The setting shaft of a thermostat screws up and down in this nut, which is fixed to a thin steel plate.

- The plate's top face is the datum. The plate is 1.2 mm thick with a 5.5 mm hole.
- The shaft has an M4 x 0.35 left-hand thread and turns 270 degrees. Clockwise must raise it.
- A wave spring, 5.8 mm outside and 4.3 mm inside, sits on the nut 4.6 mm above the datum and presses with up to 10 N.
- When the shaft is forced against its end stop, it pushes sideways with 39 N, 7 mm above the datum.
- A live strip passes below the plate, so nothing may project more than 0.5 mm under it.
- The nut must not loosen or turn.
- Make 3,000 a year.

A fine thread that is turned by hand needs a metal that runs well on steel and can also be flared cold. C260 brass meets both needs. Turning and tapping in one chucking keeps the thread square to the seat.

The body is 8 mm across and 4.6 mm high, which puts the spring at its level and gives 13 turns of thread to steady the shaft. It rests on the plate over a wider circle than the hole, against the sideways push.

A 5.4 mm spigot passes through the plate and is flared to 6.5 mm underneath. The flare is only 0.3 mm thick, inside the 0.5 mm allowed. The spigot is bored to 4.3 mm, clear of the shaft's thread, so flaring cannot pinch it. A 0.5 mm chamfer breaks the body's lower edge.

CAD program (build123d, mm):

```python
"""Threaded bush. Threaded bush, its spigot flared under the base."""

from build123d import *

BASE_T = 1.2
BUSH_D, BUSH_H, BUSH_CHAMFER, BUSH_SEAT = 8, 4.6, 0.5, 5.5
SPIGOT_D, SPIGOT_BORE, FLARE_D, FLARE_H = BUSH_SEAT - 0.1, 4.3, 6.5, 0.3
THREAD_D = 4


def turned(*profile):
    """A round piece from its (radius, z) corners."""
    with BuildPart() as part:
        with BuildSketch(Plane.XZ):
            Polygon(*profile, align=None)
        revolve()
    return part.part


flare_d = FLARE_D
flare_h = FLARE_H

end = -BASE_T - flare_h

result = turned((THREAD_D / 2, BUSH_H), (THREAD_D / 2, 0), (SPIGOT_BORE / 2, 0), (SPIGOT_BORE / 2, end),
              (flare_d / 2, end), (flare_d / 2, -BASE_T), (SPIGOT_D / 2, -BASE_T), (SPIGOT_D / 2, 0),
              (BUSH_D / 2 - BUSH_CHAMFER, 0), (BUSH_D / 2, BUSH_CHAMFER), (BUSH_D / 2, BUSH_H))
```
